An ultrasonic sensor looks forward from a robot's head, held between two shells. Design the front one.

Datum: the seam between the shells, at the sensor's centre; forward positive.

- The sensor's board, 45 by 20 mm, has its front face 2.5 mm behind the seam, in a pocket 45.6 by 20.6 mm in the rear shell.
- Two round cans, 16 mm across and 26 mm apart, reach 9.5 mm forward of the seam and must look out freely.
- A crystal, 10.5 by 4 mm, sits 7 mm below centre and reaches 1 mm past the seam.
- The rear shell is 64 by 27.5 mm, with 2.5 mm corners. Its M3 nuts lie 27.7 mm to each side of centre; the cheese-head screws have heads 5.5 mm across and 2 mm high, which should not stand out.
- Pupils pick up the 360 g robot by its head: allow 7 N pulling the shells apart.

Yearly need: 500.

Little force acts here; what matters is that the board is held and the cans see out. A PLA plate 4.5 mm thick, printed face down, gives a clean front and needs no mould. Its outline repeats the rear shell's 64 by 27.5 mm.

Two 17 mm windows leave 0.5 mm around each can, and the cans stand 5 mm proud of the face. Four spigots, 3.2 mm square, reach 2.5 mm back into the pocket and hold the board at its corners, clear of the cans. A recess 1.5 mm deep clears the crystal by 0.5 mm.

The screw heads sink into 6 mm counterbores 3 mm deep. That leaves 1 to 1.5 mm under each head, ample for half of 7 N. Printed face down, the counterbore narrows to the 3.4 mm hole over empty space. The hole therefore begins as a slot and then a square, each 0.5 mm high, so that every layer there is a straight bridge and needs no support.

The model, in build123d:

```python
"""Head front."""

from build123d import *

SIDES = (-1, 1)  # right, left
BRIDGE_STEP = 0.5
HEAD_W = 64
HEAD_H = 27.5
HEAD_R = 2.5
HEAD_SEAM = 36.5
HEAD_FACE = 41
HEAD_SCREW_Y, HEAD_SINK_D, HEAD_SINK = 27.7, 6, 3
SONAR_W = 45
SONAR_H = 20
SONAR_X = 34
CAN_PITCH = 26
WINDOW_D = 17
M3_CLEAR = 3.4
LOW = (Align.CENTER, Align.CENTER, Align.MIN)
HIGH = (Align.CENTER, Align.CENTER, Align.MAX)
FLIP = Rot(X=180)


def about(middle, size):
    return middle - size / 2, middle + size / 2


def block(xs, ys, zs, mode=Mode.ADD):
    """A box between two values on each axis."""
    with Locations(tuple(sum(span) / 2 for span in (xs, ys, zs))):
        Box(*(abs(b - a) for a, b in (xs, ys, zs)), mode=mode)


def bridged_roof(d, bore_d):
    """Where a printed bore narrows to a hole above z = 0: a slot, then a square, so that each layer is a straight bridge"""
    with BuildPart() as roof:
        with BuildSketch():
            Circle(bore_d / 2)
            Rectangle(bore_d, d + 0.1, mode=Mode.INTERSECT)
        extrude(amount=BRIDGE_STEP)
        Box(d + 0.1, d + 0.1, 2 * BRIDGE_STEP, align=LOW)
    return roof.part


SONAR_FACE = SONAR_X - HEAD_SEAM
CRYSTAL_Y = -7

face = HEAD_FACE - HEAD_SEAM
with BuildPart() as shell:
    with BuildSketch():
        RectangleRounded(HEAD_W, HEAD_H, HEAD_R)
    extrude(amount=face)
    chamfer(shell.edges().group_by(Axis.Z)[0], 0.3)
    chamfer(shell.edges().group_by(Axis.Z)[-1], 0.6)
    # four spigots enter the back and hold the board's corners
    with GridLocations(SONAR_W - 3, SONAR_H - 3, 2, 2):
        Box(3.2, 3.2, -SONAR_FACE, align=HIGH)
    chamfer(shell.edges().group_by(Axis.Z)[0], 0.3)
    block(about(0, 12), about(CRYSTAL_Y, 5), (0, 1.5), Mode.SUBTRACT)  # clears the crystal
    with GridLocations(CAN_PITCH, 0, 2, 1):
        Hole(WINDOW_D / 2)
    with Locations(*[(side * HEAD_SCREW_Y, 0, face) for side in SIDES]):
        CounterBoreHole(M3_CLEAR / 2, HEAD_SINK_D / 2, HEAD_SINK)
    with Locations(*[Pos(side * HEAD_SCREW_Y, 0, face - HEAD_SINK) * FLIP for side in SIDES]):
        add(bridged_roof(M3_CLEAR, HEAD_SINK_D), mode=Mode.SUBTRACT)

result = shell.part
```
